- Guides the sliding rod of a sprung suction cup, and sets the cup's height on its arm.
- Arm: 2.5 mm thick, with a plain 12.5 mm hole. Two nuts M12 × 1, each 3.5 mm thick, lock against it at 6 N m. The height must be settable over at least 8 mm.
- Rod: 6.96 mm, stainless, greased. Between its lower shoulder (8.5 mm) and its upper stop washer (10 mm) lie 29 mm; it needs at least 8 mm of stroke.
- A spring, 10.5 mm outside and 8.9 mm inside, pushes on the lower end with 3 to 11 N.
- The cup's lip hangs 50 mm below the lower end and sees 1.25 N sideways.
- 2,400 a year, from a shop with lathes.

Two needs share the length. The arm and both nuts take 9.5 mm, and 8 mm of setting makes 17.5 mm the least. The rod's 29 mm less 8 mm of stroke makes 21 mm the most. At 19 mm there are 9.5 mm of setting and 10 mm of stroke.

I turn it from C360 brass, which cuts freely and runs well against greased stainless steel. The brass itself is the guide, reamed to 7 mm, so no bush is pressed in. Thread and bore are cut in one chucking, which keeps them in line. The outside is nickel-plated.

The M12 × 1 thread runs from end to end, so the nuts can sit anywhere. Under it the wall is 1.9 mm. Locking the nuts pulls about 6 / (0.2 × 0.012) = 2.5 kN through 53 mm², or 47 MPa.

The 0.7 mm end chamfers start the nuts and still leave a face of 10.6 mm for the 10.5 mm spring.

The model, in CadQuery:

```python
"""Sleeve. Threaded from end to end, and reamed through for the rod."""

import cadquery as cq

SLEEVE_D = 12
EDGE = 0.3
SLEEVE_L = 19  # length, up from the lower end on z = 0
SLEEVE_LEAD = 0.7
SLEEVE_BORE = 7  # reamed H7 and greased: the brass itself guides the rod

result = (
    cq.Workplane("XY")
    .circle(SLEEVE_D / 2)
    .extrude(SLEEVE_L)
    .faces("<Z or >Z")
    .edges()
    .chamfer(SLEEVE_LEAD)
    .faces(">Z")
    .workplane()
    .hole(SLEEVE_BORE)
    .faces("<Z or >Z")
    .edges(cq.selectors.RadiusNthSelector(0))
    .chamfer(EDGE)
)
```
